A tapping machine's frame slides up and down on a tree mount. One part joins the frame's two crossbars to the two slide blocks behind them.

Heights from the lower block's middle, widths from the centre line:
- Blocks at 0 and 85, 106 wide and 10 high, each with M5 threads at ±16 and ±47. Their front faces lie 2 mm behind the crossbars.
- Crossbars, 20 mm square tube, at 129 and 178, drilled 4.1 at ±35 and ±47, 4.5 above and below their middles.
- Control box: four M4 screws from the front, at ±47, heights 97 and 151.
- An M5 ball plunger on the centre line at 192, pointing back.
- A fixed yoke, 104 wide, passes behind; hoops stand 33 mm behind the crossbars.
- Worst load: 100 N forward at height 607.
- Light, weatherproof; 20 a year.

The load sets the section. At the upper block the bending moment is 100 × 522 = 52 N m. A flat 2 mm sheet would see over 600 MPa. Folding back two 22 mm flanges brings it to about 100 MPa at their edges, which 5052-H32 carries.

The channel is 116 mm wide outside and 112 inside, so the blocks fit and the yoke passes between the flanges. It is 193 mm high, with a 16 mm wide tab on top for the plunger.

All holes are cut by laser before bending. Sixteen rivet holes spread the load over both crossbars. The block screws have 5.5 mm clearance holes, so the guides can line the blocks up first. Clinch nuts take the box screws and the plunger. Two round windows, 44 and 56 mm, save weight along the centre line.

The model, in CadQuery:

```python
"""Slide channel.

Its origin is on the front of the web, at the foot, 5 mm below the lower block's middle; y runs to the back, z up.
The heights listed below count from 20 mm under that foot, unless a comment says otherwise.
"""

import cadquery as cq

CLEAR = {3: 3.4, 4: 4.5, 5: 5.5, 6: 6.6, 8: 9, 10: 11}
RIVET_M = 4
RIVET_PLAY = 0.1
CLINCH = {4: (5.4, 7.9), 5: (6.4, 8.7)}  # clinch nuts: hole, body
CROSS = 20  # tube of the two lower crossbars
CROSS_Z = (154, 203)
FEED = 60
CHANNEL_W, CHANNEL_T, CHANNEL_FLANGE, CHANNEL_TOP, CHANNEL_X = 116, 2, 22, CROSS_Z[1] + CROSS / 2, 47
CHANNEL_RIVET_X, CHANNEL_RIVET_Z = (35, CHANNEL_X), (-4.5, 4.5)  # from the middle of each crossbar
CHANNEL_WINDOWS = ((67.5, 44), (178.5, 56))  # z, diameter
SLIDE_T = 10
SLIDE_SCREW_X = (16, CHANNEL_X)
YOKE_H = 20
DETENT_Z = 217
DETENT_TAB = 16
PLUNGER_M = 5
BAND_H = 25
BAND_Z = (0, 170)
MOUNT_H = BAND_Z[1] + BAND_H
SLIDE_L = MOUNT_H - 2 * YOKE_H - FEED
SLIDE_Z = (YOKE_H + SLIDE_T / 2, YOKE_H + SLIDE_L - SLIDE_T / 2)
BOX_SCREW_Z = (122, 176)

RIVET_HOLE = RIVET_M + RIVET_PLAY


def both_sides(places):
    return [(side * x, z) for side in (-1, 1) for x, z in places]


CHANNEL_H = CHANNEL_TOP - YOKE_H
CHANNEL_RIVETS = both_sides([(x, z + dz) for x in CHANNEL_RIVET_X for z in CROSS_Z for dz in CHANNEL_RIVET_Z])
SLIDE_SCREWS = both_sides([(x, z) for z in SLIDE_Z for x in SLIDE_SCREW_X])
BOX_SCREWS = both_sides([(CHANNEL_X, z) for z in BOX_SCREW_Z])
CHANNEL_HOLES = [(CHANNEL_RIVETS, RIVET_HOLE), (SLIDE_SCREWS, CLEAR[5]), (BOX_SCREWS, CLINCH[4][0])]
CHANNEL_HOLES += [([(0, z)], d) for z, d in (*CHANNEL_WINDOWS, (DETENT_Z, CLINCH[PLUNGER_M][0]))]


def detent_tab():
    height = DETENT_Z - YOKE_H + DETENT_TAB / 2 - CHANNEL_H
    return (
        cq.Workplane("XY", origin=(0, 0, CHANNEL_H))
        .box(DETENT_TAB, CHANNEL_T, height, centered=(True, False, False))
        .edges("|Y and >Z")
        .fillet(4)
    )


# bent sheet: the inner radius equals the thickness
inside = (
    cq.Workplane("XY", origin=(0, CHANNEL_T, 0))
    .box(CHANNEL_W - 2 * CHANNEL_T, CHANNEL_FLANGE - CHANNEL_T, CHANNEL_H, centered=(True, False, False))
    .edges("|Z and <Y")
    .fillet(CHANNEL_T)
)
channel = (
    cq.Workplane("XY")
    .box(CHANNEL_W, CHANNEL_FLANGE, CHANNEL_H, centered=(True, False, False))
    .edges("|Z and <Y")
    .fillet(2 * CHANNEL_T)
    .cut(inside)
    .union(detent_tab())
)

for places, d in CHANNEL_HOLES:
    holes = cq.Workplane("XZ", origin=(0, 0, -YOKE_H)).pushPoints(places).circle(d / 2).extrude(-CHANNEL_T)
    channel = channel.cut(holes)

result = channel
```
